Background: a camera turret under a drone has a ball-shaped head that tilts between two side covers. This is the one that carries the tilt motor. Datum in mm: the ball's centre, x outward along the tilt axis, z up.

- The head ends at x = 40 and turns; it and this cover share a sphere of radius 72.
- Above, a neck of radius 56 reaches z = 96. The neck's middle part ends in a flat side at x = 41 and offers screw holes for 2.9 tapping screws at y = ±16, z = 89.
- The motor is 42 across and fills x = 40 to 58. Its fixed face at x = 58 has three M2.5 threads on a 22 circle, for screws 6 long.
- A lead runs down inside to the motor.
- Loads: 0.25 N m from the motor, about 30 N from the head in a hard landing.
- Rain from outside. 60 a year.

The cover is part sphere and part cylinder, hollow, with a motor seat inside. In nylon powder it prints as one light piece, and paint closes its surface against rain.

It starts at x = 41, so the turning head has 1 mm of air. The wall is 1.5 mm, which a curved shell can afford at these loads and which leaves room for the lead.

The motor sits on a 34 mm boss that fills the space from x = 58 to the ball's surface. Its three screws go in from outside through deep 5.4 mm counterbores, with 2.5 mm of nylon under each head. A 6 mm screw then reaches 3.5 mm into the motor. So the motor can be fixed first to the head and the cover added afterwards.

At the top, two solid blocks take the screws to the neck. The heads sink to 3 mm from the joint and stay inside the neck's outline.

CAD program (FreeCAD, mm):

```python
"""Motor cheek."""

import math
import FreeCAD as App
import Part
from FreeCAD import Vector

M3_CLEAR = 3.4
TURRET_R = 72
HEAD_W = 80
BALL_WALL = 1.5
TURRET_WALL = 2.5
CHEEK_X = 41
NECK_R = 56
NECK_TOP = 96
GIMBAL_MOTOR = (42, 18)
GIMBAL_PCD = 22
CHEEK_SCREWS = 16
CHEEK_SCREW_Z = 89


def block(x0, x1, y0, y1, z0, z1):
    return Part.makeBox(x1 - x0, y1 - y0, z1 - z0, Vector(x0, y0, z0))


def rod(at, along, d, length):
    return Part.makeCylinder(d / 2, length, Vector(*at), along)


LEFT = Vector(1, 0, 0)
GIMBAL_SCREWS = [(GIMBAL_PCD / 2 * math.cos(a), GIMBAL_PCD / 2 * math.sin(a)) for a in map(math.radians, (90, 210, 330))]
TILT_MOTOR = Vector(HEAD_W / 2 + GIMBAL_MOTOR[1], 0, 0)
CHEEK_SEAT = CHEEK_X + 3


def motor_mount(at):
    """Three counterbored screws behind a stator's face."""
    holes = []
    for y, z in GIMBAL_SCREWS:
        holes.append(rod((at.x - 1, y, z), LEFT, 2.9, 21))
        holes.append(rod((at.x + TURRET_WALL, y, z), LEFT, 5.4, 20))
    return holes


def cheek(boss_x, boss_d):
    """The +x side of the ball and its neck, hollow, with a boss on the tilt axis from boss_x outward."""
    def form(depth, top):
        r, neck = TURRET_R - depth, NECK_R - depth
        bottom = Vector(0, 0, -r)
        shoulder = Vector(0, -neck, math.sqrt(r * r - neck * neck))
        ball = Part.Arc(bottom, Vector(0, -r, 0), shoulder).toShape()
        sides = Part.makePolygon([shoulder, Vector(0, -neck, top), Vector(0, 0, top), bottom])
        profile = Part.Face(Part.Wire([ball] + sides.Edges))
        return profile.revolve(Vector(0, 0, 0), Vector(0, 0, 1), 360)

    p = block(CHEEK_X, 80, -80, 80, -80, NECK_TOP)
    p = p.cut(form(BALL_WALL, NECK_TOP - BALL_WALL))
    bosses = [rod((boss_x, 0, 0), LEFT, boss_d, 40)]
    for k in (-1, 1):
        bosses.append(block(CHEEK_X, 80, k * CHEEK_SCREWS - 5, k * CHEEK_SCREWS + 5, CHEEK_SCREW_Z - 5, NECK_TOP))
    p = p.multiFuse(bosses).removeSplitter()
    p = p.common(form(0, NECK_TOP + 5))
    holes = [rod((x, k * CHEEK_SCREWS, CHEEK_SCREW_Z), LEFT, d, 30) for k in (-1, 1) for x, d in ((CHEEK_X, M3_CLEAR), (CHEEK_SEAT, 6.4))]
    return p.cut(holes)


result = cheek(TILT_MOTOR.x, 34).cut(motor_mount(TILT_MOTOR)).removeSplitter()
Part.show(result)
```
